- Joins the bracket of a hydraulic cylinder to the underside of a drill feed's aluminium beam. The cylinder pushes the beam forward and pulls it back.
- The beam's floor is 6061-T6, 14 mm thick, with a flat underside 94 mm wide. It can be tapped.
- Datum: the cylinder's pin, 67 mm below the beam.
- The cylinder's barrel, 82 mm in diameter, runs back from the pin, parallel to the beam.
- Two steel lugs hold the pin and are welded to this part. Each is 15 mm thick, with inner faces 25 mm either side of the centreline. At the top they run from 65 mm ahead of the pin to 44 mm behind it.
- Force along the beam: 27 kN either way.
- Must come off with hand tools. Wet, with strong vibration; 60 a year.

Steel lugs can't be welded to an aluminium beam, so a screwed plate goes between them. It is S355, 12 mm thick, 235 × 90 mm, laser-cut with 8 mm corners, and it stays within the beam's flat.

Six 13.5 mm holes take M12 screws: four ahead of the lugs, where a key can reach them, and two behind. An M12 × 25 screw then has 13 mm in the 14 mm floor and doesn't stand out inside the beam.

The barrel passes about 10 mm under the sockets of the rear pair, so no key gets in there while the cylinder is in place. To undo them, run the beam out 150 mm, secure it against sliding, take out the pin and draw the barrel back.

The push acts 67 mm below the joint and tips the plate with 27 kN × 67 mm = 1.8 kNm. The rear pair holds it at 215 mm from the front edge, with 4.2 kN in each screw. Shear adds 4.5 kN a screw. It reverses, and the holes leave play, so friction must carry it: at a coefficient of 0.15 that takes 4.5 / 0.15 = 30 kN of clamping a screw. Class 10.9 screws, set with thread locker at 90 Nm, give about 40 kN. The 13 mm of aluminium thread would strip near 60 kN, so they mustn't get the full torque of their class. Paint in the joint or under the heads would creep and slacken the screws, so the plate's top and the seats of the heads are masked before painting. The edge of the joint is sealed against the wet once the screws are set.

CAD program (build123d, mm):

```python
"""Extension foot. Forward is -x; the top, z = 12, meets the beam. The cylinder's pin lies at x = -1000, z = -55."""

import functools
import math
from build123d import *

S355 = "structural steel S355"
ORANGE = "#ec7424 paint"
CLEAR = {5: 5.5, 6: 6.6, 8: 9, 10: 11, 12: 13.5, 16: 17.5, 20: 22}
EXTEND_BOLTS = [(x, y) for x in (-1125, -1085, -930) for y in (-24, 24)]


def outline(*corners):
    """A flat face. A corner is (x, y), (x, y, fillet radius) or, to wrap round a pin at x, y, (x, y, radius, "eye")."""
    if sum(a[0] * b[1] - b[0] * a[1] for a, b in zip(corners, corners[1:] + corners[:1])) < 0:
        corners = corners[::-1]
    sides = []
    for a, b in zip(corners, corners[1:] + corners[:1]):
        ra, rb = (c[2] if len(c) == 4 else 0 for c in (a, b))
        span = Vector(b[:2]) - Vector(a[:2])
        way = span.normalized().rotate(Axis.Z, math.degrees(math.asin((ra - rb) / span.length)))
        out = Vector(way.Y, -way.X)
        sides.append([Vector(a[:2]) + out * ra, Vector(b[:2]) + out * rb, way])
    edges = []
    for k, corner in enumerate(corners):
        before, after = sides[k - 1], sides[k]
        if len(corner) == 3:
            setback = corner[2] * math.tan(math.radians(before[2].get_angle(after[2])) / 2)
            before[1], after[0] = before[1] - before[2] * setback, after[0] + after[2] * setback
        if len(corner) > 2:
            edges.append(Edge.make_tangent_arc(before[1], before[2], after[0]))
    edges += [Edge.make_line(a, b) for a, b, _ in sides if (b - a).length > 1e-6]
    face = Face(Wire(edges))
    return face if face.normal_at().Z > 0 else -face


def rectangle(x0, x1, y0, y1, r=0):
    return outline(*[(x, y, r) if r else (x, y) for x, y in ((x0, y0), (x1, y0), (x1, y1), (x0, y1))])


def holes(d, points, plane=Plane.XY, depth=None):
    """Through holes, or holes to a depth from the face that plane lies on. A hole of a thread's size is tapped."""
    with Locations(plane), Locations(*points):
        Hole(d / 2, depth)


def made(material, finish, name=None, **more):
    """Marks a piece that the shop makes."""
    def mark(make):
        make = functools.cache(make)
        make.title = name or make.__name__[5:].replace("_", " ").capitalize()
        make.entry = {"material": material, "finish": finish, **more}
        return make
    return mark


@made(S355, ORANGE)
def make_extension_foot():
    with BuildPart() as part:
        extrude(rectangle(-1145, -910, -45, 45, 8), 12)
        holes(CLEAR[12], EXTEND_BOLTS)
    return part.part


result = make_extension_foot()
```
